- Needed: 120 a year.
- Job: the wing's half of the rear hinge on a folding drone wing. A front hinge locates the wing; this one only stops it twisting.
- Datum: the hinge axis. x runs outboard, y along the pin, z up.
- Pin: 6 mm, in a bronze bush 8 mm outside and 8 long, pressed into this part.
- Fork on the body: a slot 10.2 wide, centred on y = 0, its floor 7.5 from the axis and cut back at 45° below z = 2.5. The part must be free to float along the pin.
- Wing spar: a 2 mm aluminium web centred on y = 0, from x = 14 outward and from about z = 13 to 43.
- A rib at x = 8 to 11 has a slot 8.4 wide, up to z = 34.2.
- Load: about 200 N vertically at the pin.
- Motion: the wing folds down by 175°.

The axis lies below the spar, so the part is a knuckle with an arm that climbs to the web. I mill it from 7075-T6 plate in two set-ups, which keeps the bore square to the face that lies on the spar.

The knuckle is 8 mm wide, so it floats 1.1 mm each way in the fork and can't fight the front hinge. Its radius of 7 mm leaves 3 mm of wall round the bush and 0.5 mm to the fork's floor. At 200 N the bush sees 200 / (6 x 8) = 4 MPa.

From x = 14 the tang is 6 mm thick and laps one side of the web. Two M4 screws clamp it. Two 3 mm dowels fix its place, since screws in clearance holes would let the wing's angle creep. The spar is reamed through this lug, so the pair stays together. The underside slopes away from the knuckle, which leaves the fork room through the fold.

CAD program (build123d, mm):

```python
"""Rear tongue."""

import math
from build123d import *

LEAD_IN = 0.3
MAIN_T = 3
WEB_T = 2
LOCK_RISE = 38
FOLD_RANGE = 175
PIN_D = 6
BUSH_D = 8
KNUCKLE_R = 7
STOP_GAP, STOP_RISE = 0.2, 36  # the stop lies just past the locked place, so that the lock pin always finds its hole
FORK_W, TONGUE_W, FORK_PLAY, REAR_FLOAT = 16, 8, 0.2, 2.2  # the main fork locates the wing, and the rear tongue floats
THROAT, THROAT_RELIEF = 7.5, 2.5  # from the pins to the floor of the fork; the main fork's floor ends the fold, and the rear one's is cut back at 45 degrees
TONGUE_LEAD = 0.5  # the main tongue's nose is chamfered, to find its fork
TANG_START = 14
MAIN_SCREWS = [(23, 18), (23, 34), (45, 26)]  # along the spar from the pivot, and above it
REAR_SCREWS = [(25, 25), (41, 25)]
DOWEL_D, MAIN_DOWELS, REAR_DOWELS = 3, [(18, 26), (36.5, 26)], [(18, 25), (33, 25)]


def prism(face, z0=100, z1=400):
    return Solid.extrude(face.moved(Pos(0, 0, z0)), (0, 0, z1 - z0))


def rounded_polygon(points, radius=0, grow=0):
    turn = sum(a[0] * b[1] - a[1] * b[0] for a, b in zip(points, [*points[1:], points[0]]))
    with BuildSketch() as shape:
        Polygon(*(points if turn > 0 else points[::-1]), align=None)
        if radius:
            fillet(shape.vertices(), radius)
        if grow:
            offset(amount=grow)
    return shape.face()


MAIN_TANG_TOP, REAR_TANG_TOP = 41, 34


def rod(d, z0, z1, at=Plane.XY):
    return Solid.make_cylinder(d / 2, z1 - z0, at.offset(z0))


def bore(d, z0, z1, at=Plane.XY, leads=(1, 1)):
    """A hole with a lead-in at either end."""
    r, (a, b) = d / 2, (LEAD_IN * k for k in leads)
    corners = dict.fromkeys([(0, z0), (r + a, z0), (r, z0 + a), (r, z1 - b), (r + b, z1), (0, z1)])
    return Solid.revolve(Face(Wire.make_polygon([(x, 0, z) for x, z in corners])), 360, Axis.Z).moved(at.location)


def along_y(x, z):
    return Plane((x, 0, z), (1, 0, 0), (0, 1, 0))


def block(x0, x1, y0, y1, z0, z1):
    return Solid.make_box(x1 - x0, y1 - y0, z1 - z0, Plane((x0, y0, z0)))


def lug_profile(main, stop=False):
    """A lug from the side, its tang toward +x. The flanks of the main fork and tongue meet at the end of the fold; the rear fork is cut back and stays clear."""
    half = math.radians((180 - FOLD_RANGE) / 2)
    flank = half + math.acos(KNUCKLE_R * math.cos(half) / THROAT)
    touch = (KNUCKLE_R * math.cos(flank), -KNUCKLE_R * math.sin(flank))
    low, top = (11, MAIN_TANG_TOP) if main else (16, REAR_TANG_TOP)
    heel = ((KNUCKLE_R + low * math.sin(flank)) / math.cos(flank), low)
    end, z = (MAIN_SCREWS if main else REAR_SCREWS)[-1]
    tang = [(end - 14, low + 1), (end + 7, z - 6), (end + 7, z + 6), (end - 14, top - 1)]
    with BuildSketch() as profile:
        with BuildLine():
            ThreePointArc((-KNUCKLE_R, 0), (0, -KNUCKLE_R), touch)
            if main:
                ear = (KNUCKLE_R * math.cos(math.radians(60)), LOCK_RISE + KNUCKLE_R * math.sin(math.radians(60)))
                Polyline(touch, heel, *tang, (THROAT + 0.5, top), ear)
                ThreePointArc(ear, (0, LOCK_RISE + KNUCKLE_R), (-KNUCKLE_R, LOCK_RISE))
                pad = [(STOP_GAP - THROAT, STOP_RISE), (STOP_GAP - THROAT, STOP_RISE - 10), (-KNUCKLE_R, STOP_RISE - 12)] * stop
                Polyline((-KNUCKLE_R, LOCK_RISE), *pad, (-KNUCKLE_R, 0))
            else:
                Polyline(touch, heel, *tang, (4, top), (-KNUCKLE_R, 8), (-KNUCKLE_R, 0))
        make_face()
        fillet(profile.vertices().sort_by_distance((*heel, 0))[0], 4)
        fillet(profile.vertices().group_by(Axis.X)[-1], 4)
    return profile.face()


def lug_faces(main, fork):
    """Half the width of the knuckle, and the y of the tang's two faces."""
    return (FORK_W if fork else TONGUE_W) / 2, (MAIN_T if main and fork else WEB_T) / 2, FORK_W / 2 - (not fork)


def lug_pins(main, fork):
    return [(0, PIN_D if fork else BUSH_D), *[(LOCK_RISE, PIN_D)] * main]


def fork_slot(main):
    return TONGUE_W + (FORK_PLAY if main else REAR_FLOAT)


def across(profile, y, width):
    """A side view, made so wide about y."""
    return Solid.extrude(Plane.XZ.offset(-y - width / 2) * profile, (0, -width, 0))


main = False
fork = False

half, web_half, back = lug_faces(main, fork)
with BuildPart() as piece:
    with BuildSketch(Plane.XZ.offset(-back)):
        add(lug_profile(main, stop=main and not fork))
    extrude(amount=back + half, dir=(0, -1, 0))
    add(block(TANG_START, 70, -20, web_half, -20, 60), mode=Mode.SUBTRACT)
    if fork:
        end = [(THROAT, -20)] if main else [(THROAT, THROAT_RELIEF), (THROAT + THROAT_RELIEF + 20, -20)]
        add(across(rounded_polygon([(THROAT, 60), *end, (-20, -20), (-20, 60)]), 0, fork_slot(main)), mode=Mode.SUBTRACT)
    else:
        add(block(-20, TANG_START, half, 20, -20, 60), mode=Mode.SUBTRACT)
    if main and not fork:
        x = TONGUE_LEAD - KNUCKLE_R
        add([prism(rounded_polygon([(x, s * half), (x - 2, s * half), (x - 2, s * (half - 2))]), -20, 60) for s in (1, -1)], mode=Mode.SUBTRACT)
    add([bore(d, -half, half, along_y(0, z)) for z, d in lug_pins(main, fork)], mode=Mode.SUBTRACT)
    add([rod(4, -20, 20, along_y(x, z)) for x, z in (MAIN_SCREWS if main else REAR_SCREWS)], mode=Mode.SUBTRACT)
    add([rod(DOWEL_D, -20, 20, along_y(x, z)) for x, z in (MAIN_DOWELS if main else REAR_DOWELS)], mode=Mode.SUBTRACT)

result = piece.part
```
